Tightens the stem packing of a small valve, and must be reachable by spanner with the lever fitted.

Heights are from the pipe's axis:
- housing neck: M16×1 internal thread from 30.5 up to its top at 38;
- pressed part: a bush with a foot 14.95 mm across, top at 32.9, and a 12.55 mm tube that continues up to 44.4;
- lever underside at 44.5, with a tab hanging 12.5 mm from the stem's axis;
- travel to take up wear: 0.5 mm;
- thrust: the packing's squeeze, plus about 130 N from 16 bar below it.

Outside air, 150 °C at most. Quantity: 2,000 a year.

Bar that already has the spanner flats saves milling, so the nut is turned, bored and threaded from 17 mm hexagon bar. 304 is enough outside the vacuum.

It is 11 mm high. With its lower end on the bush's foot, the top stands 0.6 mm under the lever. The head is 3.5 mm thick, enough for a thin spanner, and its underside is 2.4 mm above the neck, well over the 0.5 mm of take-up. Its corners, 9.8 mm from the axis, pass inside the lever's tab.

The 12.6 mm bore holds the bush's tube with 0.05 mm of play and so backs up the stem's bearing. The end face presses on the foot round that bore.

A relief, 14.6 mm across and 2 mm long, lets the threading tool run out below the head. A 0.7 mm chamfer starts the thread, above 0.1 mm of plain round 14.6 mm across.

CAD program (build123d, mm):

```python
"""Gland nut. z = 0 is its lower end, 32.9 above the pipe's axis; z points up."""

from math import radians, sqrt, tan
from build123d import *

THREAD_LEAD = 0.8
PLAY = 0.1
GLAND_D = 16
GLAND_AF = 17
GLAND_H = 11
GLAND_HEAD = 3.5
GLAND_BORE, RELIEF_D, RELIEF_W = 12.6, 14.6, 2
UP = (Align.CENTER, Align.CENTER, Align.MIN)


def hexagon(across, height):
    """A hexagon standing on z = 0, its corners chamfered at about 28 degrees."""
    flat, corner = across / 2, across / sqrt(3) + PLAY
    drop = (corner - flat) * tan(radians(30))
    with BuildPart() as part:
        with BuildSketch():
            RegularPolygon(flat, 6, major_radius=False)
        extrude(amount=height)
        with BuildSketch(Plane.XZ):
            Polygon((0, 0), (flat - PLAY, 0), (corner, drop), (corner, height - drop), (flat - PLAY, height), (0, height), align=None)
        revolve(axis=Axis.Z, mode=Mode.INTERSECT)
    return part.part


shank = GLAND_H - GLAND_HEAD
with BuildPart() as gland:
    Cylinder(GLAND_D / 2, shank - RELIEF_W, align=UP)
    chamfer(gland.edges().sort_by(Axis.Z)[0], THREAD_LEAD)
    Cylinder(RELIEF_D / 2, shank, align=UP)
    with Locations((0, 0, shank)):
        add(hexagon(GLAND_AF, GLAND_HEAD))
    Hole(GLAND_BORE / 2)

result = gland.part
```
